The navigation lidar of a driverless truck must stand steady above people's heads. Design the column that carries it. Heights are from the floor, sideways positions from the column's axis.

It stands on a steel foot plate at 1,210 mm and carries the lidar's plate at 1,855 mm. The foot's M10 bolts, with 16 mm heads, are 82 mm to either side. A camera bracket needs two M4 threads on the front, 40 mm apart, at 1,655; a voice unit needs two on the centre line at 1,462 and 1,546. Cables come down inside. They enter through 20 mm grommets: in front at 1,504, 1,635 and 1,829, and on each side at 1,829, 17 mm forward of the axis. Somebody will grab it: 500 N at the top. 200 a year.

Flat faces for a camera and a voice unit speak for square tube over round. I use 120 × 120 × 4 mm S235, sawn to 645 mm. It clears the foot bolts' heads by 14 mm on either side and leaves a 112 mm wide duct for the cables.

Stiffness is no concern at this size. The section has 4.02 million mm⁴, so 500 N at the top moves it 500 × 645³/(3 × 210,000 × 4.02 × 10⁶) = 0.05 mm.

The 4 mm wall holds more than five turns of an M4 thread, so camera bracket and voice unit screw straight in without nuts inside a closed tube. Five 20 mm holes take the grommets. All holes are drilled in one jig, square to the faces, and the ends stay plain for welding.

The part in build123d (millimetres):

```python
"""Post."""

from build123d import *

SIDES = (-1, 1)  # right, left
HALF_WIDTH = 400
POST_X, POST_SIZE, POST_WALL, POST_R = 152, 120, 4, 8
POST_TOP = 1855
LINE_LAMP = (169, 1826)
CAMERA_SCREW_Y, CAMERA_SCREW_Z = 20, 1655
CAMERA_LEAD_Z, HEAD_LEAD_Z, POST_LEAD_D = 1635, 1829, 20
VOICE_Z, VOICE_SCREWS = (1448, 1560), 84
PLATE = 10
ROOF_Z = 1200


def middle(span):
    return (span[0] + span[1]) / 2


def at(point, way=(0, 0, 1)):
    """A place whose z axis points along way."""
    return Location(Plane(point, z_dir=way))


def bore(diameter, depth, *places):
    """Holes that go into the open part against the z axis of each place."""
    with Locations(*places):
        Cylinder(diameter / 2, depth, align=(Align.CENTER, Align.CENTER, Align.MAX), mode=Mode.SUBTRACT)


def on_side(side, x, z, y=HALF_WIDTH):
    """A place on a side face: z points outward, y up."""
    return Location(Plane((x, side * y, z), (-side, 0, 0), (0, side, 0)))


def post_lead_places():
    """Cable ways to camera, voice unit and lamps, on the outer faces of the post."""
    face = POST_SIZE / 2
    return [*[at((face, 0, z), (1, 0, 0)) for z in (CAMERA_LEAD_Z, middle(VOICE_Z), HEAD_LEAD_Z)], *[on_side(s, LINE_LAMP[0] - POST_X, HEAD_LEAD_Z, face) for s in SIDES]]


foot, face = ROOF_Z + PLATE, POST_SIZE / 2
with BuildPart() as post:
    with BuildSketch(Plane.XY.offset(foot)):
        RectangleRounded(POST_SIZE, POST_SIZE, POST_R)
        RectangleRounded(POST_SIZE - 2 * POST_WALL, POST_SIZE - 2 * POST_WALL, POST_R - POST_WALL, mode=Mode.SUBTRACT)
    extrude(amount=POST_TOP - foot)
    front = lambda y, z: at((face, y, z), (1, 0, 0))
    bore(4, POST_WALL, *[front(s * CAMERA_SCREW_Y, CAMERA_SCREW_Z) for s in SIDES], *[front(0, middle(VOICE_Z) + s * VOICE_SCREWS / 2) for s in SIDES])
    bore(POST_LEAD_D, POST_WALL, *post_lead_places())

result = post.part
```
